The cutting disc of a robotic mower is joined to its motor by this hub, at 2,500 rpm and up to 0.4 N m. Take the disc's seating face on the axis as datum, up being toward the motor: the shaft is 8 mm across from 0.5 to 12.5 mm, where it steps to 10, with a 2 x 2 x 8 mm key centred at 6.5 and standing 4.8 mm from the axis, and an M4 thread in its end for a screw with a 12 mm washer. Three M4 screws come up through the disc on a 33 mm circle, and the disc has a central pocket, 5.7 mm deep, that narrows from 16.2 to 15.5 mm across. Above, a guard's ribs begin at 7.7 mm outside radius 11.6. Wet grass surrounds it; 100,000 yearly.

The ribs overhead set the shape: a flange 6 mm thick, 1.7 mm below them, and a slim neck 16 mm across that rises between them to the shaft's step. The end screw pulls the hub against that step. Since the shaft ends 0.5 mm above the seat, the washer presses on the hub and not on the shaft.

A380 is light and casts this form in one shot; left bare, it will stain in wet grass. Only what must run true is machined: the 8 mm bore is reamed, three holes are tapped M4 through the flange, and a 2 mm keyway is broached.

The key takes 0.4/0.004 = 100 N at the bore. On about 5 mm² of flank that is 20 MPa, which the alloy bears.

Below the seat, a short collar 15.4 to 15.7 mm across enters the disc's pocket and centres it, so the screws only clamp. Its inside, 12.3 mm wide, houses the washer and screw head. A flat on the flange's edge is for the casting gate.

The model, in FreeCAD:

```python
"""Disc hub. The disc's seating face, the brief's datum, lies at z = 69.5; z points up, toward the motor."""

import math
import FreeCAD as App
import Part
from FreeCAD import Vector

DISC_Z = 65
HUB_PCD = 33
GUARD_Z = 83


def tan(degrees):
    return math.tan(math.radians(degrees))


def polar(r, degrees, x=0, y=0):
    return x + r * math.cos(math.radians(degrees)), y + r * math.sin(math.radians(degrees))


def section(points):
    """A profile of (radius, z), to revolve about z."""
    corners = [Vector(r, 0, z) for r, z in points]
    return Part.Face(Part.makePolygon(corners + corners[:1]))


DISC_SCREWS = [polar(HUB_PCD / 2, 120 * k) for k in range(3)]
DISC_SEAT = DISC_Z + 4.5
DISC_HUB_BORE = 8
HUB_TOP = GUARD_Z - 1
KEY = (2, 8)
KEYWAY = 5


def disc_hub_casting():
    profile = section([(6.3, DISC_Z), (7.7, DISC_Z), (7.85, DISC_SEAT), (21.2, DISC_SEAT), (21, DISC_SEAT + 6), (8.3, DISC_SEAT + 6), (8, HUB_TOP), (3.7, HUB_TOP), (3.2, DISC_SEAT), (6.15, DISC_SEAT)])
    hub = profile.revolve(Vector(0, 0, 0), Vector(0, 0, 1), 360)
    # the rim and the foot of the boss, both on the flange's upper face
    edges = [e for e in hub.Edges if abs(e.CenterOfMass.z - (DISC_SEAT + 6)) < 1e-3]
    hub = hub.makeFillet(1, edges)

    # a flat for the gate
    z0, z1 = DISC_SEAT + 7, DISC_SEAT - 1
    flat = Part.Face(Part.makePolygon([
        Vector(-30.5, -10, z1),
        Vector(-20.5 - (z0 - z1) * tan(1.5), -10, z1),
        Vector(-20.5, -10, z0),
        Vector(-30.5, -10, z0),
        Vector(-30.5, -10, z1),
    ])).extrude(Vector(0, 20, 0))
    return hub.cut(flat)


hub = disc_hub_casting()
hub = hub.cut(Part.makeCylinder(DISC_HUB_BORE / 2, HUB_TOP - DISC_Z, Vector(0, 0, DISC_Z)))
for x, y in DISC_SCREWS:
    hub = hub.cut(Part.makeCylinder(4 / 2, 6, Vector(x, y, DISC_SEAT)))
hub = hub.cut(Part.makeBox(KEYWAY, KEY[0], HUB_TOP - DISC_SEAT, Vector(0, -KEY[0] / 2, DISC_SEAT)))

result = hub.removeSplitter()
Part.show(result)
```
